Inside a flat pallet shuttle, two lengthwise walls each carry one gearmotor; 100 walls a year. Heights are from the rail, y from the shuttle's centre. A wall stands on the pan at 23 mm, between end plates at y ±546 mm. The lowered deck's underside is at 149 mm, its cross ribs at y ±365 mm reach down to 119 mm. The gearmotor's axis is at y 95 mm, height 78 mm: flange 114 mm square, pilot 56 mm, four M8 bolts at ±42 mm, up to 600 Nm. It must come out upwards with its sprockets on. Shafts of 30 mm pass at y ±230 mm, height 78 mm, and y ±463 mm, height 62.5 mm; their bearings' bolts, 58.5 mm either side, are tightened through the wall. Those at y ±230 mm, the lift shafts, shift with their bearings up to 6 mm outwards to tension their chains. Chain idlers on M10 bolts at y ±346 mm need about 20 mm of upward adjustment from 42 mm.

Service decides this shape. The gearmotor has to lift out with its sprockets, so its pilot sits in a slot 56.4 mm wide that is open at the top instead of in a round hole. Four M8 bolts then hold it. At 600 Nm each takes 600 / (4 × 0.059) = 2.5 kN sideways.

The wall's top is at 116 mm, 3 mm under the deck's ribs. That is too low for the flange, so the wall rises to 136 mm over 124 mm of its length, where the deck leaves room.

Everything else is a hole: 44 mm for the shafts, 32 and 34 mm for a socket to reach the bearings' bolts, and upright slots with 22 mm of travel for the chain idlers. A flat plate of 8 mm S355, laser-cut, gives all of it in one pass. Turned end for end, the same wall carries the other gearmotor. It is welded in and painted with the chassis.

The model, in FreeCAD:

```python
"""Motor wall."""

import FreeCAD as App
import Part
from FreeCAD import Vector

SIDES = (-1, 1)
PLATE = 8
COVER = 3
CLEAR = {4: 4.5, 5: 5.5, 6: 6.6, 8: 9, 10: 11, 12: 13.5, 14: 15.5, 16: 17.5}
OVAL_BOLTS = [(s * 58.5, 0) for s in SIDES]  # UCFL206 flange unit
SHAFT_HOLE = 44
ACCESS_D = 34
TAKE_UP = 22
CHAIN_10B = (15.875, 10.16, 9.65, 14.7)
RUNNER_D = 125
RUNNER_Z = RUNNER_D / 2
MOTOR_Y = 6 * CHAIN_10B[0]
MOTOR_Z = 78
MOTOR_SQUARE = 114
MOTOR_PILOT = 56
LIFT_Y = 14.5 * CHAIN_10B[0]
LIFT_TAKE_UP = 6
DRIVEN_Y = 463
TENSION_Y = 346
TENSION_FOOT = 42
MOTOR_BOLTS = [(sx * 42, sy * 42) for sx in SIDES for sy in SIDES]
PAN_Z, CHASSIS_TOP, CHASSIS_Y = 20, 116, 546  # the pan's underside, the wall's top, the end plates' inner faces
PAN_TOP = PAN_Z + COVER


def rect(u0, u1, v0, v1, r=0):
    """A rectangle between two corners, as thick as the plate."""
    box = Part.makeBox(PLATE, u1 - u0, v1 - v0, Vector(-PLATE / 2, u0, v0))
    if r:
        box = box.makeFillet(r, [e for e in box.Edges if e.BoundBox.XLength > PLATE / 2])
    return box


def holes(d, points, about=(0, 0)):
    return [
        Part.makeCylinder(d / 2, 2 * PLATE, Vector(-PLATE, about[0] + u, about[1] + v), Vector(1, 0, 0))
        for u, v in points
    ]


def slot(length, d, u, v):
    """An upright slot about its middle, length between the centres of its ends."""
    r, x = d / 2, -PLATE
    v0, v1 = v - length / 2, v + length / 2
    a, b = Vector(x, u - r, v0), Vector(x, u + r, v0)
    c, e = Vector(x, u + r, v1), Vector(x, u - r, v1)
    wire = Part.Wire([
        Part.Arc(a, Vector(x, u, v0 - r), b).toShape(),
        Part.LineSegment(b, c).toShape(),
        Part.Arc(c, Vector(x, u, v1 + r), e).toShape(),
        Part.LineSegment(e, a).toShape(),
    ])
    return Part.Face(wire).extrude(Vector(2 * PLATE, 0, 0))


def shaft_passes():
    return holes(SHAFT_HOLE, [(s * DRIVEN_Y, RUNNER_Z) for s in SIDES] + [(s * LIFT_Y, MOTOR_Z) for s in SIDES])


def lift_bolts():
    """The middles of the slots in which the lift shafts' bearings tension their chains."""
    return [(s * (LIFT_Y + LIFT_TAKE_UP / 2) + u, MOTOR_Z) for s in SIDES for u, _ in OVAL_BOLTS]


def axle_bolts():
    return [(s * DRIVEN_Y + u, RUNNER_Z) for s in SIDES for u, _ in OVAL_BOLTS]


top = MOTOR_Z + MOTOR_SQUARE / 2 + 1
wall = rect(-CHASSIS_Y, CHASSIS_Y, PAN_TOP, CHASSIS_TOP)
wall = wall.fuse(rect(MOTOR_Y - 62, MOTOR_Y + 62, PAN_TOP + 20, top, 6)).removeSplitter()

cuts = shaft_passes()
cuts.append(slot(100, MOTOR_PILOT + 0.4, MOTOR_Y, MOTOR_Z + 50))
cuts += holes(CLEAR[8], MOTOR_BOLTS, (MOTOR_Y, MOTOR_Z))
cuts += holes(ACCESS_D, lift_bolts())
cuts += holes(ACCESS_D - 2, axle_bolts())
cuts += [slot(TAKE_UP, CLEAR[10], s * TENSION_Y, TENSION_FOOT + TAKE_UP / 2) for s in SIDES]

result = wall.cut(cuts).removeSplitter()
Part.show(result)
```
